A coreless motor drives a gripper through this first gear. Its shaft is 1.50 mm across with a flat 0.55 mm from the centre and 2.6 mm long, and it turns at up to 11,500 rpm and, when almost stopped in a grip, gives up to 7.5 N mm. The small motor's bearings must not take any pressing force at assembly. The mating brass wheel has 34 teeth of module 0.3, shifted by −0.3; it is 2 mm wide, 6.9 mm from axis to axis, has up to 0.1 mm of end play each way, and must run 2.83 times slower. The shop needs 800 a year.

Since nothing may be pressed onto the shaft, the pinion slides on by hand and is bonded with retaining compound. The bore is 1.52 mm with its flat 0.57 mm from the centre, which leaves a thin film for the bond while the flat carries the torque.

The ratio asks for 12 teeth. Shifted by +0.3 they escape undercut, and the root circle grows to 3.03 mm, leaving about 0.75 mm of steel round the bore.

Each tooth here meets its mate 2.83 times as often as one on the wheel, so the pinion is the harder partner: 42CrMo4, turned, hobbed and broached. Its tooth load is only 7.5 / 1.8 = 4.2 N. The 2.6 mm face matches the shaft's flat and covers the wheel with 0.3 mm over at each end. A chamfer at the motor end guides it onto the shaft. The chamfer also lets the pinion slip (2.12 − 1.50) / 2 = 0.31 mm past the end of the flat, which would use up the cover at the far end, so the pinion is set with its outer face flush with the shaft's tip before the compound cures.

The model, in OpenSCAD:

```openscad
// Motor pinion. Slid on by hand until its outer face, z = 0, is flush with the shaft's tip, and bonded with retaining compound.

$fn = 96;

SLIP = 0.02;
LEAD_IN = 0.3;  // the chamfer at a seat's mouth
MODULE = 0.3;
PRESSURE_ANGLE = 20;
BACKLASH = 0.02;
MOTOR_PINION = [12, 0.3];  // teeth, profile shift
MOTOR_PINION_Z = [12.3, 14.9];
MOTOR_SHAFT_D = 1.5;
MOTOR_FLAT = 0.55;
eps = 0.01;

function polar(radius, angle) = radius * [cos(angle), sin(angle)];

function tip_d(gear) = MODULE * (gear[0] + 2 + 2 * gear[1]);

// The angle, in degrees, between an involute's start and its point at this roll.
function involute(roll) = tan(roll) * 180 / PI - roll;

// Involute teeth, one of them on +x.
module gear_outline(gear) {
    teeth = gear[0];
    shift = gear[1];
    pitch = MODULE * teeth / 2;
    tip = tip_d(gear) / 2;
    base = pitch * cos(PRESSURE_ANGLE);
    root = tip - 2.25 * MODULE;
    half_tooth = (MODULE * (PI / 2 + 2 * shift * tan(PRESSURE_ANGLE)) - BACKLASH) / (2 * pitch) * 180 / PI
        + involute(PRESSURE_ANGLE);

    function flank_angle(radius) = half_tooth - involute(acos(min(base / radius, 1)));
    function flank(radius, side) = polar(radius, side * flank_angle(radius));

    start = max(base, root - 0.05);
    steps = 12;
    radii = [for (k = [0:steps]) start + (tip - start) * pow(k / steps, 1.5)];

    circle(root);
    for (i = [0:teeth - 1])
        rotate(i * 360 / teeth)
            polygon([
                flank(root - 0.1, -1),
                for (k = [0:steps]) flank(radii[k], -1),
                for (k = [-3:3]) polar(tip, flank_angle(tip) * k / 4),
                for (k = [steps:-1:0]) flank(radii[k], 1),
                flank(root - 0.1, 1)
            ]);
}

// A circle with a flat toward -y, so far from its centre.
module flatted(d, flat) {
    difference() {
        circle(d = d);
        translate([-d, -flat - 2])
            square([2 * d, 2]);
    }
}

MOTOR_PINION_BORE = [MOTOR_SHAFT_D + SLIP, MOTOR_FLAT + SLIP];
gear = MOTOR_PINION;
span = MOTOR_PINION_Z;
bore = MOTOR_PINION_BORE;

width = span[1] - span[0];
mouth_r = bore[0] / 2 + LEAD_IN;

difference() {
    linear_extrude(width)
        gear_outline(gear);
    translate([0, 0, -eps])
        linear_extrude(width + 2 * eps)
            flatted(bore[0], bore[1]);
    translate([0, 0, width - mouth_r])
        cylinder(h = mouth_r + eps, r1 = 0, r2 = mouth_r + eps);
}
```
